Needed: a slide that opens and shuts three smoke inlets at once with one short air cylinder.

Datum: y from the front of the bay, z from the inlets' centreline.
- Inlets: 60 mm along y and 80 mm high, centred at y 130, 270 and 410.
- Guides above and below: grooves 4 mm wide with their floors at z = ±55.8 and flange tips at ±43.8, from y 90 to 500. Their mid-plane is 4 mm off the wall.
- Cylinder: stroke 70 mm, about 100 N, pulling to the rear to open. Its M6 rod runs along y, 26 mm off the wall, and is held by two nuts near y 470.
- Suction of 3 kPa draws the slide toward the wall, against the guides' inner flanges, which keep it 2 mm off.
- Dust and warm smoke; 480 a year.

The inlets are 140 mm apart and the stroke is half of that, so the slide has windows of its own. Two openings of 60 x 80 mm sit 70 mm ahead of the second and third inlets. Pulled back, they line up, while the front edge moves from y 90 to 160 and bares the first. Shut, the sheet laps each inlet by at least 10 mm along y. A plain plate would have to travel over 300 mm.

It is 3 mm S235, laser cut, folded once and zinc plated. The sheet is 110 mm high and runs in the grooves with 0.8 mm at each edge. Suction gives at most 122 N, so friction is a few tens of newtons against 100.

The rear end folds out as a 50 mm high tab for the rod. Its hole is 7.5 mm, so the M6 rod finds its own line before the nuts are tightened.

CAD program (CadQuery, mm):

```python
"""Gate. y runs from its front edge, which is at y 90 of the bay when shut; x from the sheet's mid-plane, with the wall at x = 4."""

import cadquery as cq

THICK_SHEET = 3
INNER_WEB_X = 1030
GATE_H = 110
GATE_Y = (90, 473)
GATE_STROKE = 70
INLET, INLET_Y = (60, 80), [130 + 2 * GATE_STROKE * k for k in range(3)]
GUIDE = (8, 14, 2)
CYLINDER_X = 1004


def size(span):
    return abs(span[1] - span[0])


def bend_radius(t):
    return t if t < 3 else 1.5 * t


length, rod, t = size(GATE_Y), CYLINDER_X - INNER_WEB_X + GUIDE[0] / 2, THICK_SHEET
bend = t + bend_radius(t)  # outside of the bend

sheet = cq.Workplane("XY").box(t, length - 14, GATE_H, centered=(True, False, True))

lip = (
    cq.Workplane("XY", origin=(0, 0, -25))
    .moveTo(t / 2, length - 14)
    .lineTo(t / 2, length - bend)
    .tangentArcPoint((t / 2 - bend, length), relative=False)
    .lineTo(rod - 14, length)
    .lineTo(rod - 14, length - t)
    .lineTo(t / 2 - bend, length - t)
    .tangentArcPoint((-t / 2, length - bend), relative=False)
    .lineTo(-t / 2, length - 14)
    .close()
    .extrude(50)
)

inlets = (
    cq.Workplane("YZ")
    .pushPoints([(y - GATE_STROKE - GATE_Y[0], 0) for y in INLET_Y[1:]])
    .box(*INLET, 4)
    .edges("|X")
    .fillet(10)
)

result = (
    sheet.union(lip)
    .cut(inlets)
    .faces(">Y")
    .workplane(origin=(rod, length, 0))
    .hole(7.5, 4)  # the rod finds its place before its nuts are tightened
)
```
